One of the motors behind a robot's elbow turns the forearm's outer drive shaft. We need its pinion, 3,000 a year.

All heights are from the motor's flange face. The shaft is 24 mm, with a shoulder at 8, its end at 50, an 8 mm key and an M6 thread in the end. The pinion is held by an M6 × 20 screw and a washer 30 across and 3 thick.

The mating gear has 72 teeth, module 2, 20° pressure angle, and lies at 56 to 70. Its axis is 96 mm from the motor's. Two more gears turn about that same axis: one 136 mm across the tips at 38 to 52, and one 124 across at 20 to 34. The pinion must pass both when a dealer pulls the motor out.

Expect 25 N m at peak, either way, and about 3,400 rpm, in grease. Total flank play is 0.16 mm, half of it on this part.

With 72 teeth on the mating gear and 96 mm between the axes, the pinion has 24 teeth. Its tips are 52 mm across, so it passes the 136 mm gear with 96 − 26 − 68 = 2 mm to spare.

The awkward point is that the teeth start 6 mm beyond the shaft's end. A 40 mm hub carries them forward from the shoulder. A screw 20 mm long couldn't reach the shaft from the front face, so I sink a 32 mm recess into that face, 18 deep. The washer sits at its floor, 2 mm beyond the shaft, and the screw gets 15 mm of thread. Between the recess and the tooth roots 5.5 mm of metal remains.

Peak force on the teeth is 25 / 0.024 = 1,040 N, or about 110 MPa at the root over the 14 mm width. Hobbed 16MnCr5, case-hardened, takes that easily. The hob leaves the teeth slightly thick, and honing the flanks afterwards opens the play to the figure asked for.

CAD program (CadQuery, mm):

```python
"""J4 pinion."""

import math
import cadquery as cq

KEY_PLAY = 0.06  # of a key in its hub, D10
KEYWAY_DEPTH = 3.3  # DIN 6885
BACKLASH = 0.08
CHAMFER = 0.5

module, teeth = 2, 24
start, end = 56, 70
key, bore = 8, 24
hub, hub_start = 40, 8
recess = (32, 52)  # diameter and floor of the counterbore in the front face


def polar(radius, angle):
    return radius * math.cos(math.radians(angle)), radius * math.sin(math.radians(angle))


def half_tooth(module, teeth, radius, backlash, angle=20):
    """Half the angle, in degrees, that an involute tooth takes at a radius."""
    pitch, pressure = module * teeth / 2, math.radians(angle)
    here = math.acos(min(1, pitch * math.cos(pressure) / radius))
    return math.degrees((math.pi * module - backlash) / (4 * pitch) + math.tan(pressure) - pressure - math.tan(here) + here)


pitch, step = module * teeth / 2, 360 / teeth
root, base = pitch - 1.25 * module, pitch * math.cos(math.radians(20))
radii = (root, base, pitch, pitch + module)
halves = [half_tooth(module, teeth, r, BACKLASH * module) for r in radii]

# Hub with its chamfered bore and the recess
r = bore / 2
body = (
    cq.Workplane("XZ")
    .polyline([
        (r, hub_start + CHAMFER),
        (r + CHAMFER, hub_start),
        (hub / 2, hub_start),
        (hub / 2, end),
        (recess[0] / 2, end),
        (recess[0] / 2, recess[1]),
        (r + CHAMFER, recess[1]),
        (r, recess[1] - CHAMFER),
    ])
    .close()
    .revolve(360, (0, 0, 0), (0, 1, 0))
)

# Keyway
keyway = cq.Workplane("XY").box(r + KEYWAY_DEPTH, key + KEY_PLAY, 100, centered=(False, True, False))
body = body.cut(keyway)

# Toothed rim
rim = cq.Workplane("XY", origin=(0, 0, start)).circle(root - 2).moveTo(*polar(root, -halves[0]))
for k in range(teeth):
    rising = [polar(radius, k * step - half) for radius, half in zip(radii, halves)]
    falling = [polar(radius, k * step + half) for radius, half in zip(radii, halves)]
    if k:
        rim = rim.lineTo(*rising[0])
    rim = (
        rim.lineTo(*rising[1])
        .threePointArc(rising[2], rising[3])
        .lineTo(*falling[3])
        .threePointArc(falling[2], falling[1])
        .lineTo(*falling[0])
    )
rim = rim.close().extrude(end - start)

result = body.union(rim)
```
